A satellite's downlink dish is thin spun aluminium and is held only at its middle. Six equal radial ribs on its back have to carry the rim through launch.

Requirements for one rib:

- The dish is a paraboloid of 150 mm focal length, 600 mm across and 1.5 mm thick. It weighs 1.4 kg.
- The rib follows its back surface. Leave 0.02 to 0.03 mm between them.
- A bracket, 80 × 60 mm, covers the back out to a radius of 52 mm at its corners and 30 mm at its nearest edge. A horn in front clamps the dish to it, on a flat 80 mm across.
- The rib must stay inside the rim, at a radius of 300 mm.
- Launch: 6 g across the dish's axis and 3 g along it. The dish's centre of mass is about 80 mm forward of its middle.
- Sun and shade in orbit must not make rib and dish pull against each other.
- One dish is built, so six ribs.

Rib and dish should expand alike, so the rib is aluminium too: 2 mm 5052-H32, laser-cut, set on edge and bonded along its curve. The curve is drawn as eight arcs, offset by 0.025 mm for the glue.

The arcs stray up to 0.002 mm from the paraboloid, so the gap runs from 0.023 to 0.027 mm. Four arcs would stray 0.017 mm, and their gap of 0.008 to 0.042 would miss the 0.02 to 0.03. The laser, good to about 0.1 mm, and the spinning add more. Before bonding, each rib must therefore be dressed to its own place on the dish with marking blue, until it bears along its whole length; glass beads of 0.025 mm in the glue then set the gap.

It runs from a radius of 70 mm, clear of the bracket, to 290, just inside the rim. The bending grows toward the middle, so the depth does as well: 5 mm at the rim, 12.5 halfway and 20 at the inner end.

At 6 g across, the dish pulls with 82 N at 80 mm, or 6.6 N m, and the worst rib takes a third of it, 2.2 N m. At 3 g along the axis each rib adds 7 N × 130 mm = 0.9 N m. On the inner section, 2 × 20² / 6 = 133 mm³, that makes 23 MPa at most, against a yield of about 190.

The ribs don't reach the bracket, so inside a radius of 70 mm the dish carries everything alone. At the bracket's nearest edge, 30 mm out, that is 6600 / (π × 30²) + 41 / (2π × 30) = 2.55 N on each millimetre. Its lever is half of the 10 mm of flat and of the √(300 × 1.5) / 1.285 = 16.5 mm in which the bowl's curve takes the load up, together 13.3 mm. That makes 6 × 2.55 × 13.3 / 1.5² = 90 MPa, under half the yield of the dish, which is 5052-H32 as well.

The part in FreeCAD (millimetres):

```python
"""Dish rib. x is the radius from the dish's axis; y runs forward from the back of the dish's flat middle."""

import math
import FreeCAD as App
import Part
from FreeCAD import Vector

BOND = 0.05  # twice the gap for the glue
DISH_FOCAL = 150
DISH_FLAT = 80
DISH_T = 1.5
DISH_RIB_T = 2
DISH_RIB_SPAN = (70, 290)
DISH_RIB_DEPTHS = (20, 5)


def sin(degrees):
    return math.sin(math.radians(degrees))


def cos(degrees):
    return math.cos(math.radians(degrees))


def polar(radius, degrees, centre=(0, 0)):
    return Vector(centre[0] + radius * cos(degrees), centre[1] + radius * sin(degrees), 0)


DISH_VERTEX = DISH_T - DISH_FLAT**2 / (16 * DISH_FOCAL)


def on_dish(radius, behind=0):
    """A point of the paraboloid, or so far behind it."""
    return polar(behind, math.degrees(math.atan2(-2 * DISH_FOCAL, radius)), (radius, DISH_VERTEX + radius**2 / (4 * DISH_FOCAL)))


inner, outer = DISH_RIB_SPAN
radii = [inner + (outer - inner) * k / 16 for k in range(17)]  # for eight arcs, which stray 0.002 from the paraboloid
edge = [on_dish(radius, DISH_T + BOND / 2) for radius in radii]
back = [on_dish(radius, DISH_T + depth) for radius, depth in zip((inner, radii[8], outer), (DISH_RIB_DEPTHS[0], sum(DISH_RIB_DEPTHS) / 2, DISH_RIB_DEPTHS[1]))]
outline = [Part.Arc(*edge[k : k + 3]).toShape() for k in range(0, 16, 2)]
outline.append(Part.LineSegment(edge[-1], back[-1]).toShape())
outline.append(Part.Arc(*back[::-1]).toShape())
outline.append(Part.LineSegment(back[0], edge[0]).toShape())
rib = Part.Face(Part.Wire(outline)).extrude(Vector(0, 0, DISH_RIB_T))

result = rib
Part.show(result)
```
